A syringe plunger's head slips into a pocket from the back, and this lever shuts it in. Datum: the lever's 2 mm pivot pin; x runs back, z up (mm).

- Pocket block: 10.8 wide, rear face at x 2.9 beside the pin. Below z −0.9 it slopes in, to x 1.05 at z −2.7, and stays there down to its foot, to make room for the lever's back wall and its swing. Ramps at 25° on its sides, near x −7, are there to click behind.
- Plunger head: 7 across, from z −10.5 to −5.5, rear face at x 0.
- Housing wall: x 3 to 5. Its loading window is 15.6 wide and ends 3 above the pin when the block is fully down. Above that is a slot 9.6 wide.
- The lever opens 90° and must stay open by itself. It may open only with the block fully down.
- Worked by a gloved finger from outside, with a few newtons.
- No separate spring.

With no separate spring, the lever's own arms have to give the click, so it is a clip moulded in acetal, which bends repeatedly without cracking.

Two arms, 1.4 mm thick, straddle the block with 0.2 mm of play a side. Beads on their inner faces overlap the block by 0.35 mm each and snap behind its ramps. Opened, the beads still rub on the block's sides, and this holds the lever up.

Over the arms it is 14 mm wide: it passes the 15.6 mm window but not the 9.6 mm slot, so it cannot open once the block has risen. The tail is 8 mm wide and runs in the slot. It stands 3.5 mm out of the housing for the finger.

A pad closes the pocket 0.1 mm behind the plunger's head. The back wall ends 2.9 mm below the pin, so after a quarter turn its edge lands on the block's rear face and stops the lever. The pin's hole is drilled to 2.1 mm after moulding, so the mould needs no slides.

The part in CadQuery (millimetres):

```python
"""Lock lever. A clip about its pin. Shut, its pad closes the pocket and its beads click behind the block's ramps;
the beads' upper ends never leave the block's sides, so it stays open. Its tail is pulled to the back, across
the block's way, so the block's friction in the housing keeps it down meanwhile"""

from math import radians, tan
import cadquery as cq

WALL = 2
PLAY = 0.2
CLOSE_PLAY = 0.1
GRIP_REAR = 7.5
INNER_REAR = GRIP_REAR - WALL
WINDOW_HALF = 7.8
TIP_X = -1
HEAD_D = 7
HEAD_H = 5
BACK_X = INNER_REAR - CLOSE_PLAY
PIN_FREE = 2.1
HOLDER_HALF = 5.4
HOLDER_PART = TIP_X - HEAD_D / 2
LEVER_X = 2.5
LEVER_Z = 12.5
LEVER_T = 1.4
LEVER_BACK = 1.1
CATCH = 0.35
CATCH_SLOPE = 25
TAIL_X, TAIL_DROP, TAIL_T, TAIL_HALF = 11, 9, 2.2, 4

drilled = True

inner, back, slope = HOLDER_HALF + PLAY, LEVER_BACK + LEVER_T, tan(radians(CATCH_SLOPE))
bead, bead_half = HOLDER_PART - LEVER_X - CATCH / slope, (CATCH + PLAY + 0.1) / slope
front, pad, tail = bead - bead_half - 0.05, TIP_X + HEAD_D / 2 + 0.1 - LEVER_X, TAIL_X - LEVER_X - back
floor = cq.Plane.named("XY", origin=(0, 0, -LEVER_Z))

arm = (
    cq.Workplane(floor)
    .center((front + back) / 2, inner + LEVER_T / 2)
    .rect(back - front, LEVER_T)
    .extrude(LEVER_Z + 3, taper=0.5)
)
catch = (
    cq.Workplane(floor)
    .center(bead, inner + 0.1)
    .polyline([
        (-bead_half, 0), (0, -bead_half * slope), (bead_half, 0),
        (bead_half, LEVER_T / 2), (-bead_half, LEVER_T / 2),
    ])
    .close()
    .extrude(LEVER_Z + 3, taper=0.5)
)
side = (
    cq.Workplane("XZ")
    .polyline([(front - 1, -LEVER_Z), (back, -LEVER_Z), (back, back), (-2, back), (front - 1, 1)])
    .close()
    .extrude(WINDOW_HALF, both=True)
    .edges("|Y")
    .edges(">Z")
    .fillet(2.2)
)
lever = arm.union(catch).intersect(side).mirror("XZ", union=True)

# the back's top edge lands on the block at a quarter turn
lever = lever.union(
    cq.Workplane(floor)
    .center(LEVER_BACK + LEVER_T / 2, 0)
    .rect(LEVER_T, 2 * (inner + LEVER_T))
    .extrude(LEVER_Z - BACK_X + LEVER_X, taper=0.5)
)
lever = lever.union(
    cq.Workplane(floor)
    .center((pad + LEVER_BACK + 0.5) / 2, 0)
    .rect(LEVER_BACK + 0.5 - pad, 1.6)
    .extrude(WALL + HEAD_H - 1.2, taper=0.5)
)
lever = lever.union(
    cq.Workplane("XZ", origin=(back, 0, -LEVER_Z))
    .polyline([
        (-LEVER_T, 0), (tail - TAIL_T, -TAIL_DROP), (tail, -TAIL_DROP),
        (tail, 0.8 - TAIL_DROP), (-0.1, 2), (-LEVER_T + 0.1, 2),
    ])
    .close()
    .extrude(TAIL_HALF, both=True)
)
if drilled:
    lever = lever.cut(cq.Workplane("XZ").circle(PIN_FREE / 2).extrude(WINDOW_HALF, both=True))

result = lever
```
